- A large hollow piston has a skirt made of two rolled halves in stainless 316, 7.9 mm thick, 1362.1 mm in bore and 1341 mm long. Two of these parts stand inside, at a third and two thirds of its length.
- They must draw the halves to within 3 mm of round before welding, and hold them so.
- Fault load: 3 bar from outside.
- A driver with a 36 mm socket must pass through to 24 M16 bolts at the far end, on a 1280 circle, the first 7.5° from the top.
- Keep 1000 mm clear in the middle for gas and machinery.
- Damp, salty gas. Two a year.

A ring cut true is the cheapest way to make rolled plate round: the halves are pulled onto it and welded. The outside is 1362.0, so the skirt closes on it with next to no gap.

Three bar puts about 26 MPa of ring compression into the skirt's wall. Strength is not the question; the hoop is there to stop the wall going oval. A section 91 mm deep and 9.5 thick stands on edge against that.

The bore is 1180, well clear of the machinery. Twenty-four holes of 40 mm let the 36 mm socket through and leave 21 mm of metal outside them. Material is 316, like the skirt, for a sound weld and no paint in salty gas. The laser cuts everything at once.

The model, in CadQuery:

```python
"""Skirt hoop. The skirt's halves are drawn round on the hoops before they are welded; the holes let a driver through to the bolts at the skirt's far end. The hoop lies flat here: z runs along the skirt, and +Y is the top."""

import cadquery as cq

T8 = 7.94
T10 = 9.53
FIT_UP = 0.05  # gap on the radius between hoop and skirt; only the halves' seams are trimmed, to a root gap of 2, and no bead is drawn
RING_BOLTS = 24
SKIRT_R, SKIRT_WALL = 689, T8
SKIRT_BORE_R, SKIRT_RING_R, PISTON_BOLT_R = SKIRT_R - SKIRT_WALL, 590, 640
DRIVER_HOLE = 40

outer_r = SKIRT_BORE_R - FIT_UP
inner_r = SKIRT_RING_R
t = T10

result = (
    cq.Workplane("XY")
    .circle(outer_r)
    .circle(inner_r)
    .polarArray(PISTON_BOLT_R, 360 / RING_BOLTS / 2, 360, RING_BOLTS)
    .circle(DRIVER_HOLE / 2)
    .extrude(t)
)
```
